On the right side of a drone two motors sit in open cups, and their wires lie in open channels that run to the hull. Hands grip the body close by, above propellers 70 mm across.

Needed: a guard that covers cups and channels and bars a hand from the space between the arms. 50,000 a year.

All rims lie in one plane. Datum in that plane: midway between the cups.

- Cups: centres 40 mm forward and 40 mm aft, 17.6 mm outside, bore 15.5 mm. They are not square to the rims' plane: going down, they lean 7 degrees outboard.
- Front channel: runs straight inboard, 4.4 mm wide.
- Rear channel: the same width, but swept 24 degrees forward as it runs inboard.
- The hull's flank is about 27 mm inboard of the cups' centres.
- Fresh water must be able to rinse salt out of the motors from above.
- Air must still reach the propellers.

Since all rims share a plane, one flat moulding can be two caps, two channel lids and the guard between them. Glued to the rims, it also ties the arms together. Glass-filled nylon keeps the thin bars stiff. The parting lies at the underside, and no slide is needed.

Each cap is 17.6 mm across and 2 mm high. A short spigot of 15.15 mm drops into the cup's bore and locates it. The caps stand over the leaning bores' centres at the rims, which leaves each spigot about 0.2 mm of play on its tight, inboard side. Only 0.4 mm further inboard, it would cut 0.2 mm into the bore's wall. Six curved slots, 0.6 mm wide, let rinsing water in.

The lids are 4.4 mm wide, like the channels, and end at the hull's flank.

Between the arms runs a ladder of three rails and two slanted rungs, all about 1.5 mm wide. Thin bars leave the propellers their air. The outer two rails stand 14 mm apart and the rungs about 20 mm. That stops a palm. With these two rails alone, a gap about 11 mm wide and 65 mm long would stay open beside the hull, just where a hand grips, and several slim fingers could pass side by side. The third rail splits it into two gaps of about 5 mm, too narrow for a finger. It costs about 0.3 g and shades under 2% of the propellers' discs. Between the outer two rails a finger can still pass. The blades turn only about 15 mm below. Closer bars there too would cost more airflow and mass, so a mark on the body and the manual must tell the user to keep all fingers above the bars until the propellers stand still.

The model, in FreeCAD:

```python
"""Right guard: nose toward -y, hull toward +x. The origin is level with the caps' tops, 2 mm above the rims' plane, and 0.2 mm inboard of the middle between the cups."""

import math
import FreeCAD as App
import Part
from FreeCAD import Vector

WALL = 1.0
DRAFT = 0.02  # lean of faces along a mould's pull, 1.15 degrees
SEAM_Z = 40.5
HALF_W, PLAN_TAPER, FLANK_LEAN = 24, 0.01, 0.06
TAIL_FROM_Y = 53.7
BELLY_Z = 28
CHINE_Z = 39
BOW_Y = -78
BELLY_HALF_W = (21.3, 18.3)  # at the bow and at the tail
POD_X = 50.5
POD_Y = 40
POD_Z = 32.3
POD_R = 8.8
GUARD_LEAN = 14
CAP_H = 2
ARM_W = 4.4
REAR_SWEEP = 24
RAIL_W, RAIL_X, RUNG_Y, RUNG_SWEEP = 1.5, (-0.3, -15.8, -22), (-10.7, 13.5), 12.3  # the third rail keeps fingers out beside the hull
CAP_SLOT_R, CAP_SLOT_W, CAP_SLOT_ARC = (3.1, 5.3), 0.6, 75

Z = Vector(0, 0, 1)


def sin(degrees):
    return math.sin(math.radians(degrees))


def cos(degrees):
    return math.cos(math.radians(degrees))


def tan(degrees):
    return math.tan(math.radians(degrees))


def prism(points, z, height):
    """An upright prism through (x, y) corners."""
    corners = [Vector(x, y, z) for x, y in points]
    return Part.Face(Part.makePolygon(corners + corners[:1])).extrude(Vector(0, 0, height))


def post(start, end, d, lean):
    """A round boss or core pin, d across at start, which grows by lean a side toward end."""
    way = end - start
    return Part.makeCone(d / 2, d / 2 + lean * way.Length, way.Length, start, way)


def flank(y, z):
    """Half the body's width."""
    return HALF_W - PLAN_TAPER * y - FLANK_LEAN * (z - SEAM_Z)


def hull_plan(z):
    """A level outline of the body's straight sides, from the bow to where the tail begins."""
    up = min((z - BELLY_Z) / (CHINE_Z - BELLY_Z), 1)
    mix = lambda low, high: low + (high - low) * up
    front_y = BOW_Y + 0.01 * (SEAM_Z - z)
    front_w = mix(BELLY_HALF_W[0], flank(BOW_Y, SEAM_Z))
    rear_w = mix(BELLY_HALF_W[1], flank(TAIL_FROM_Y, SEAM_Z))
    corners = [Vector(-rear_w, TAIL_FROM_Y, z), Vector(-front_w, front_y, z), Vector(front_w, front_y, z), Vector(rear_w, TAIL_FROM_Y, z)]
    return Part.makePolygon(corners + corners[:1])


def hull_skin():
    """The hull beside the guard, from its belly up past the seam."""
    return Part.makeLoft([hull_plan(BELLY_Z), hull_plan(CHINE_Z), hull_plan(45)], True, True)


def guard_place(side):
    return App.Placement(Vector(side * POD_X, 0, POD_Z), App.Rotation(Vector(0, 1, 0), side * GUARD_LEAN))


def arc_slot(centre, r, start, depth):
    """A round-ended slot along an arc, cut down from centre's level."""
    end, middle, half = start + CAP_SLOT_ARC, start + CAP_SLOT_ARC / 2, CAP_SLOT_W / 2
    at = lambda radius, a, along=0: centre + Vector(radius * cos(a) - along * sin(a), radius * sin(a) + along * cos(a), 0)
    arcs = [
        Part.Arc(at(r + half, start), at(r + half, middle), at(r + half, end)),
        Part.Arc(at(r + half, end), at(r, end, half), at(r - half, end)),
        Part.Arc(at(r - half, end), at(r - half, middle), at(r - half, start)),
        Part.Arc(at(r - half, start), at(r, start, -half), at(r + half, start)),
    ]
    return Part.Face(Part.Wire([arc.toShape() for arc in arcs])).extrude(Vector(0, 0, -depth))


def make_left_guard():
    """Two motor caps, the lids of both arms' channels and the finger ladder between them, for the +x side."""
    caps = [(0.25, -POD_Y), (0.25, POD_Y)]  # over the leaning bores' centres at the rims

    ladder_h = CAP_H - 0.35
    bars = []
    for x, y1 in zip(RAIL_X, (POD_Y - 5, *(POD_Y + inner * tan(REAR_SWEEP) for inner in RAIL_X[1:]))):
        bars.append(Part.makeBox(RAIL_W, y1 + POD_Y, ladder_h, Vector(x - RAIL_W / 2, -POD_Y, -CAP_H)))
    for y in RUNG_Y:
        corners = [(x, y - drop + w) for x, drop, w in ((RAIL_X[0], 0, -0.85), (RAIL_X[0], 0, 0.85), (RAIL_X[-1], RUNG_SWEEP, 0.85), (RAIL_X[-1], RUNG_SWEEP, -0.85))]
        bars.append(prism(corners, -CAP_H, ladder_h))
    ladder = bars[0].multiFuse(bars[1:]).removeSplitter()
    ladder = ladder.makeFillet(0.8, [e for e in ladder.Edges if e.BoundBox.ZLength > 1 and abs(e.CenterOfMass.y) < 25])

    strip = Part.makeBox(32, ARM_W, CAP_H - 0.3, Vector(-5 - 32, -ARM_W / 2, -CAP_H))
    strip = strip.makeFillet(0.8, [e for e in strip.Edges if e.CenterOfMass.z > -0.5 and abs(e.CenterOfMass.y) > 1])
    lids = []
    for (x, y), sweep in zip(caps, (0, REAR_SWEEP)):
        lids.append(strip.transformed(App.Placement(Vector(x, y, 0), App.Rotation(Z, sweep)).toMatrix()))

    guard = ladder.multiFuse(lids).removeSplitter()
    guard = guard.cut(hull_skin().transformed(guard_place(1).inverse().toMatrix()))

    for x, y in caps:
        centre = Vector(x, y, 0)
        profile = [centre + Vector(r, 0, z) for r, z in ((0, 0), (0, -CAP_H), (POD_R, -CAP_H), (POD_R - 0.03, -0.3), (POD_R - 0.35, 0), (0, 0))]
        cap = Part.Face(Part.makePolygon(profile)).revolve(centre, Z, 360)
        spigot = post(Vector(x - 0.1, y, -CAP_H + 0.2), Vector(x - 0.1, y, -CAP_H - 0.6), 2 * (POD_R - WALL) - 0.45, -0.1)  # locates the cap in its pod
        guard = guard.fuse(cap).fuse(spigot).removeSplitter()
        guard = guard.cut(post(Vector(x - 0.1, y, -0.95), Vector(x - 0.1, y, -CAP_H - 1), 2 * (POD_R - 2 * WALL) - 0.4, DRAFT))
        for r in CAP_SLOT_R[::-1]:
            outer = Part.makeCylinder(r + 0.75, 0.12, Vector(x, y, -0.12))
            inner = Part.makeCylinder(r - 0.55, 0.12, Vector(x, y, -0.12))
            guard = guard.cut(outer.cut(inner))
        # rinsing slots
        for r, turn in zip(CAP_SLOT_R, (0, 60)):
            for a in range(turn, 360, 120):
                guard = guard.cut(arc_slot(centre, r, a, 2))
    return guard.removeSplitter()


part = make_left_guard()

result = part.mirror(Vector(0, 0, 0), Vector(1, 0, 0))
Part.show(result)
```
